A 14.7 kg battery is lowered into a drone by hand, often in a hurry. One guide on each side leads it onto its contacts and carries it. Datum: the guide's back on a frame beam, z = 0; y is up.

- Two M4 button screws into the beam at (±38, 0).
- The pack's side passes at z = 25. A vertical rib on it, 24 mm wide, stands out 8 mm toward the beam at x = 0.
- The pack's shoulders, which reach to z = 8, come to rest at y = 27.
- Each guide carries half the pack: 72 N at rest and about 133 N at peak thrust, plus landing shocks.
- The rib must be caught from several millimetres off.
- Dust, wash water, thousands of battery changes.
- 40,000 a year.

The rib needs a groove with a wide mouth, and the shoulders need a ledge. One moulding in PA6-GF30 gives both and withstands the rubbing.

A back plate 3.5 mm thick carries two hollow boxes, open toward the battery, and the rib runs between them. The groove is 24.4 mm wide at the plate and, with 0.5° of draft on its sides, 24.6 mm where the rib's outer edge runs, so the pack has 0.3 mm of play on each side. At the top the groove opens by 7 mm on each side over 14 mm of height, and the front faces slope back by as much, so the funnel works both ways.

The boxes are 2.7 mm thick, and the shoulders rest on their top walls. They stand 24.5 mm deep and leave 0.5 mm to the pack's side. The guide is 124 mm wide and 72 mm high, long enough to straighten the pack before it lands. The screws sit inside the boxes, out of the rib's way. Everything draws straight off the back, with rounded roots.

The part in CadQuery (millimetres):

```python
"""Battery guide. Its back lies on z = 0 against a side beam and y is up; the battery's rib runs between the two boxes, whose tops are a funnel both ways."""

import cadquery as cq

COVE = 1.4
CLEAR = {3: 3.4, 4: 4.5, 5: 5.5, 6: 6.6, 8: 9}  # clearance holes, ISO 273 medium
FRAME_X = 200
BEAM_W = 25
BATTERY = (300, 166, 278)
GUIDE_Z = (655, 727)
GUIDE_SCREWS = (-38, 38)
GUIDE_SCREW_Z = 700
FUNNEL = (7, 14)

GUIDE_DEPTH, GUIDE_T, BATTERY_RIB = FRAME_X - BEAM_W - BATTERY[0] / 2 - 0.5, 3.5, 12

(low, top), (wide, tall), groove, half = (z - GUIDE_SCREW_Z for z in GUIDE_Z), FUNNEL, BATTERY_RIB + 0.2, 62
middle = (low + top) / 2


def block(wall, draft):
    """The box on the +x side, drawn in by the wall."""
    box = [
        (groove + wall, low + wall),
        (half - wall, low + wall),
        (half - wall, top - wall),
        (groove + wide + 0.6 * wall, top - wall),
        (groove + wall, top - tall - 0.25 * wall),
    ]
    outline = cq.Sketch().polygon([*box, box[0]]).vertices().fillet(3 - wall / 3)
    return cq.Workplane("XY", origin=(0, 0, GUIDE_T)).placeSketch(outline).extrude(GUIDE_DEPTH - GUIDE_T, taper=draft)


box = block(0, 0.5).cut(block(2.7, -0.5))
guide = (
    cq.Workplane("XY", origin=(0, middle, 0))
    .rect(2 * half + 10, top - low + 10)
    .extrude(GUIDE_T)
    .union(box)
    .union(box.mirror("YZ"))
)

# the roots of the boxes, inside and out
guide = guide.edges(
    cq.selectors.BoxSelector(
        (-half - 1, low - 1, GUIDE_T - 0.5), (half + 1, top + 1, GUIDE_T + 0.5), boundingbox=True
    )
).fillet(COVE)

plan = cq.Sketch().rect(2 * half, top - low).vertices().fillet(3)
guide = guide.intersect(
    cq.Workplane("XY", origin=(0, middle, 0)).placeSketch(plan).extrude(GUIDE_DEPTH, taper=0.6)
)

funnel = (
    cq.Workplane("YZ", origin=(-70, 0, 0))
    .polyline([(top - tall, GUIDE_DEPTH), (top, GUIDE_DEPTH - wide), (top, GUIDE_DEPTH)])
    .close()
    .extrude(140)
)
screws = cq.Workplane("XY").pushPoints([(x, 0) for x in GUIDE_SCREWS]).circle(CLEAR[4] / 2).extrude(GUIDE_T)

result = guide.cut(funnel).cut(screws)
```
